We need the door that keeps three AA cells in a floor toy. Heights are from the rim of the cell bay, lengths (y) from its front wall.

- The bay opens downward. It is 45.6 wide and 57 long at its top, 0.3 more at the rim, with walls 1.2 thick there.
- In front a lip hangs 4.5 below the rim, from y = -0.15 to -1.3. It has two slots 7.4 wide at x = ±12, from 0.1 above the rim to 1.65 below.
- Behind, at y = 64.5, an M3 brass insert ends 7 above the rim, flush in a boss 7.6 across.
- The screw is M3 x 10, threaded over its last 3.5, with a 2.1 neck and a head 5.6 x 2.4. It must stay on the door and must not pull the insert out.
- Cells of 14.5 lie lengthwise at x = 0 and ±15, axes 7.5 above the rim. Contact guides stand 1.9 from both end walls.

The toy falls 850 mm with 69 g of cells. The door may hang 4 below the rim. Yearly need: 100,000.

The drop decides this door: if it bows, its front edge leaves the slots. It is moulded in ABS, 1.5 thick. Two ribs, 1.1 wide and 3 high, run between the cells and make the section about 3.6 times as stiff as the bare plate. They start 2.5 from the end walls, clear of the contact guides. Two scalloped cross ribs seat the cells.

The front tabs are 7 wide and reach 2.45 past the lip's inner face. They taper from 1.5 to 0.7, so the door can swing in its slots before it is drawn out.

At the rear, a 1.5 wall is tapped M3. The screw is wound through once, and its neck then turns free there. A hollow post, 7 across and 4.5 high, bears on the insert, so tightening cannot draw the insert out. Its 3.3 bore houses the loosened thread. A pocket 2.5 deep hides the screw's head.

CAD program (build123d, mm):

```python
"""Battery door. The bay's rim lies at z = 8 and its front wall at y = -10.5; z points up into the bay."""

import math
from build123d import *

WALL = 1.5
PIN_DRAFT = 0.5
CLEAR = 2.6
POCKET = 5.2
CELL_PITCH = 15
CELL_Z = 15.5
BAY_X, BAY_L, BAY_Y, BAY_Z, SADDLE_Y = 22.8, 57, 18, 8, 16
DOOR_T = 1.5
DOOR_TAB_X = 12
DOOR_TAB_W = 7
DOOR_TAB_L = 2.6
DOOR_TAB_TIP = 0.7
DOOR_RIB_W, DOOR_RIB_H, DOOR_RIB_RAMP = 1.1, 3, (2.5, 8)  # two ribs between the cells; each rises from and to so far from the end walls
DOOR_SCREW_Y, DOOR_SEAT, DOOR_POCKET = 54, 10.5, 6
DOOR_POST, DOOR_POST_BORE = 7, 3.3
DOOR_SCREW_D = 3
NUT_Z = 15
X, Y, Z = Vector(1, 0, 0), Vector(0, 1, 0), Vector(0, 0, 1)
SIDES = (-1, 1)
ON_BASE = (Align.CENTER, Align.CENTER, Align.MIN)


def tan(degrees):
    return math.tan(math.radians(degrees))


def level(z):
    return Plane.XY.offset(z)


def side_plane(x):
    """Sketches on it are drawn in y and z."""
    return Plane.YZ.offset(x)


def front_plane(y):
    """Sketches on it are drawn in x and z; it faces -y."""
    return Plane.XZ.offset(-y)


def outline(plane, corners):
    """A polygon; a corner (a, b, r) is rounded."""
    with BuildSketch(plane) as sketch:
        Polygon(*[c[:2] for c in corners], align=None)
        for a, b, r in [c for c in corners if len(c) == 3]:
            fillet(sketch.vertices().sort_by_distance((a, b, 0))[0], r)
    return sketch.sketch


def oblong(plane, a0, a1, b0, b1, r=0):
    return outline(plane, [(a, b, r) if r else (a, b) for a, b in ((a0, b0), (a1, b0), (a1, b1), (a0, b1))])


def prism(sketch, way, depth, draft=0, mode=Mode.ADD):
    """Feature: a sketch drawn out along way, narrowing by draft."""
    return extrude(sketch, depth, dir=way, taper=draft, mode=mode)


def peg(at, way, d, length, draft=PIN_DRAFT, mode=Mode.ADD):
    """Feature: a round post, d across where it starts, narrowing by draft."""
    with Locations(Plane(origin=at, z_dir=way)):
        if draft:
            return Cone(d / 2, d / 2 - length * tan(draft), length, align=ON_BASE, mode=mode)
        return Cylinder(d / 2, length, align=ON_BASE, mode=mode)


def hole(at, way, d, length, draft=0):
    return peg(at, way, d, length, draft, Mode.SUBTRACT)


def screw_cup(end, way, length, bore=POCKET, wall=1.3):
    """Feature: a hollow post for a screw's head, from its closed end along way out through a wall."""
    peg(end, way, bore + 2 * wall, length, -PIN_DRAFT)
    hole(Vector(end) + way * WALL, way, bore, length + 4, -PIN_DRAFT)
    hole(end, way, CLEAR, WALL)


BAY_FRONT, BAY_REAR = BAY_Y - BAY_L / 2, BAY_Y + BAY_L / 2


def saddles(foot, tip):
    """Feature: two ribs across the bay, scalloped to seat the cells."""
    for side in SIDES:
        with BuildSketch(front_plane(BAY_Y + side * SADDLE_Y - 0.55)) as rib:
            with Locations((0, (foot + tip) / 2)):
                Rectangle(2 * BAY_X - 1, abs(tip - foot))
            with Locations((0, CELL_Z)), GridLocations(CELL_PITCH, 0, 3, 1):
                Circle(7.3, mode=Mode.SUBTRACT)
        prism(rib.sketch, Y, 1.1)


under, (foot, crest) = BAY_Z - DOOR_T, DOOR_RIB_RAMP
rib = [(BAY_FRONT + foot, BAY_Z), (BAY_REAR - foot, BAY_Z), (BAY_REAR - crest, BAY_Z + DOOR_RIB_H), (BAY_FRONT + crest, BAY_Z + DOOR_RIB_H)]
with BuildPart() as door:
    prism(oblong(level(under), -BAY_X - 1.3, BAY_X + 1.3, BAY_FRONT, BAY_REAR + 1.3, 1), Z, DOOR_T)
    prism(oblong(level(under), -8, 8, BAY_REAR - 3, DOOR_SCREW_Y + 5, 3), Z, DOOR_T)
    for side in SIDES:
        tab = [(BAY_FRONT, under), (BAY_FRONT, BAY_Z), (BAY_FRONT - 0.4, BAY_Z), (BAY_FRONT - DOOR_TAB_L, under + DOOR_TAB_TIP), (BAY_FRONT - DOOR_TAB_L, under)]  # tapered, so that it pivots in its slot
        prism(outline(side_plane(side * DOOR_TAB_X - DOOR_TAB_W / 2), tab), X, DOOR_TAB_W)
        prism(outline(side_plane((side * CELL_PITCH - DOOR_RIB_W) / 2), rib), X, DOOR_RIB_W)  # keeps the door from bowing out of its slots when the toy is dropped
    saddles(BAY_Z, BAY_Z + 3)
    screw_cup((0, DOOR_SCREW_Y, DOOR_SEAT), -Z, DOOR_SEAT - BAY_Z + 1, DOOR_POCKET, 1.1)
    peg((0, DOOR_SCREW_Y, DOOR_SEAT), Z, DOOR_POST, NUT_Z - DOOR_SEAT)  # bears on the insert and its boss, so that the screw can't draw the insert out
    hole((0, DOOR_SCREW_Y, NUT_Z), -Z, DOOR_POST_BORE, NUT_Z - DOOR_SEAT, PIN_DRAFT)  # the loosened screw's thread lies here
    hole((0, DOOR_SCREW_Y, DOOR_SEAT), -Z, DOOR_SCREW_D, WALL)  # tapped M3, to keep the screw

result = door.part
```
